A rocking arm feeds a grinding wheel down by a ratchet. We need the pawl, which pushes the ratchet anticlockwise by three teeth a stroke, at up to 135 strokes a minute. When the arm is parked, the pawl must stand clear, so that the handwheel turns freely both ways.

The ratchet's axis is horizontal. It has 60 teeth with radial working faces, tips at radius 80, roots at 71, and is 16 mm wide. The pawl turns on a shoulder screw on the arm, 12 mm in diameter and 16 long, 106 mm from the ratchet's axis. This pivot swings from 20 degrees right of the top, where it parks, to 4 degrees left.

A fixed 10 mm pin can do the lifting. In the parked position it is 32 mm to the right of the pivot and 7 mm further out, square to the line between the axes.

In mid-stroke a stalled motor pushes with 10 N m / 34 mm x 194 mm / 75 mm = 760 N. Room: 60 mm round the pivot. Dry box; 40 pieces yearly.

The pawl must drop into the teeth by itself at every stroke and be lifted out at rest. Its toothed end is the heavy one: the centre of mass lies about 11 mm to the left of the pivot, so it falls in by its own weight all through the swing and needs no spring.

Parked, the point is 40 mm ahead of the pivot and 32 mm below it; in the teeth, about 34 and 38 mm. From there it pushes the tooth, and the reaction passes the pivot on the side that draws the point deeper, so it can't climb out under load.

Behind the pivot is a short tail with a sloping end. As the arm comes back to park, this slope runs against the fixed pin and tips the pawl. The point then stands at radius 84, 4 mm clear of the teeth.

At 15.8 mm thick, the pawl has 0.2 mm of end play on the 16 mm shoulder and covers nearly the ratchet's whole width. The bore is 12.1 mm. The point slides over teeth all day, so the pawl is milled from 42CrMo4 and hardened.

The part in OpenSCAD (millimetres):

```openscad
// Pawl.

$fn = 96;

bore = 12.1;
z_low = 0.1;
z_high = 15.9;

// Corners (x, y, radius)
corners = [
    [-40, -32, 0],
    [-18, -12, 8],
    [34, -12, 3],
    [34, -4, 3],
    [22, 12, 6],
    [-48, 12, 10]
];

function unit(v) = v / norm(v);

// The arc of radius r at corner p, between the directions a (back) and b (onward).
function corner_arc(p, a, b, r) =
    let (
        half = acos(a * b) / 2,
        centre = p + unit(a + b) * r / sin(half),
        start = p + a * r / tan(half) - centre,
        turn = sign(cross(b, a)) * (180 - 2 * half),
        steps = ceil($fn * abs(turn) / 360)
    )
    [for (i = [0 : steps])
        let (t = turn * i / steps)
        centre + [start.x * cos(t) - start.y * sin(t),
                  start.x * sin(t) + start.y * cos(t)]];

// Lines through the points, with an arc of the given radius at each corner.
function rounded_path(corners) =
    let (
        n = len(corners),
        points = [for (c = corners) [c.x, c.y]]
    )
    [for (k = [0 : n - 1])
        let (
            p = points[k],
            a = unit(points[(k + n - 1) % n] - p),
            b = unit(points[(k + 1) % n] - p),
            r = corners[k][2]
        )
        each (r == 0 ? [p] : corner_arc(p, a, b, r))];

module outline(corners) {
    polygon(rounded_path(corners));
}

difference() {
    translate([0, 0, z_low])
        linear_extrude(height = z_high - z_low)
            outline(corners);
    cylinder(d = bore, h = 16);
}
```
